Part: horizontal member in a greenhouse's end wall, 1,400 mm above the floor at its centre.

It runs from the door upright's flat side face, the datum, to the end bow. The bow is a 33.7 mm tube. Its centre line here is an arc of 1,625 mm radius, centred 1,200 mm above the floor and 189.5 mm from the datum.

- Cladding rests on the wall's outer plane. A tie to the bow is screwed on the inner plane, 38 mm behind it. The part must meet both.
- An angle under the part joins it to the upright.
- Everything is fixed with No. 12 self-drilling screws, placed on site.
- It must not touch the bow, which is set by hand.
- Wind gives 0.36 kN/m, in or out. Keep 1.5 against yield.
- Damp air.
- 1,200 a year.

Flat faces 38 mm apart, each to be drilled into, call for square tube: 38 x 38 mm with a 2 mm wall. The screws cut their own holes, so the part needs none and fits either side of the door.

Taken as resting on its two ends, it is bent by 0.36 x 1.777²/8 = 0.14 kN·m. On about 3,160 mm³ that is 45 MPa, far below the 237 allowed for S355. The wall therefore suits the screws rather than the wind.

The bow leans inward as it rises, so the tube's upper edge comes nearest. A square cut at 1,777 mm leaves 5.6 mm there, and the tie bridges the gap. That spares a mitre and forgives a bow that stands a little off. The tube is sawn and then galvanised, and its ends stay open to drain.

The model, in CadQuery:

```python
"""Mid girt, drawn standing on end: z = 0 is the end at the door upright's face, and z runs level toward the bow."""

import cadquery as cq
from math import floor, sqrt

SPAN = 4877
SIDE = 1200
SHOULDER_R = 1625
BOW_D = 33.7
TUBE_WALL = 2
HALF = SPAN / 2
BOW_R = BOW_D / 2
CENTRE_X = HALF - SHOULDER_R
SQUARE, UPRIGHT_X = 38, 605
BOW_ROOM = 5  # uprights and girts end short of the bow
MID_Z = 1400
OUTER_X = UPRIGHT_X + SQUARE / 2


def shoulder_x(z, out=0):
    return CENTRE_X + sqrt((SHOULDER_R + out) ** 2 - (z - SIDE) ** 2)


def girt_length(z):
    return floor(shoulder_x(z + SQUARE / 2, -BOW_R - BOW_ROOM) - OUTER_X)


length = girt_length(MID_Z)

bore = (
    cq.Workplane("XY")
    .rect(SQUARE - 2 * TUBE_WALL, SQUARE - 2 * TUBE_WALL)
    .extrude(length)
    .edges("|Z")
    .fillet(TUBE_WALL / 2)
)

tube = (
    cq.Workplane("XY")
    .rect(SQUARE, SQUARE)
    .extrude(length)
    .edges("|Z")
    .fillet(1.5 * TUBE_WALL)
    .cut(bore)
)

result = tube
```
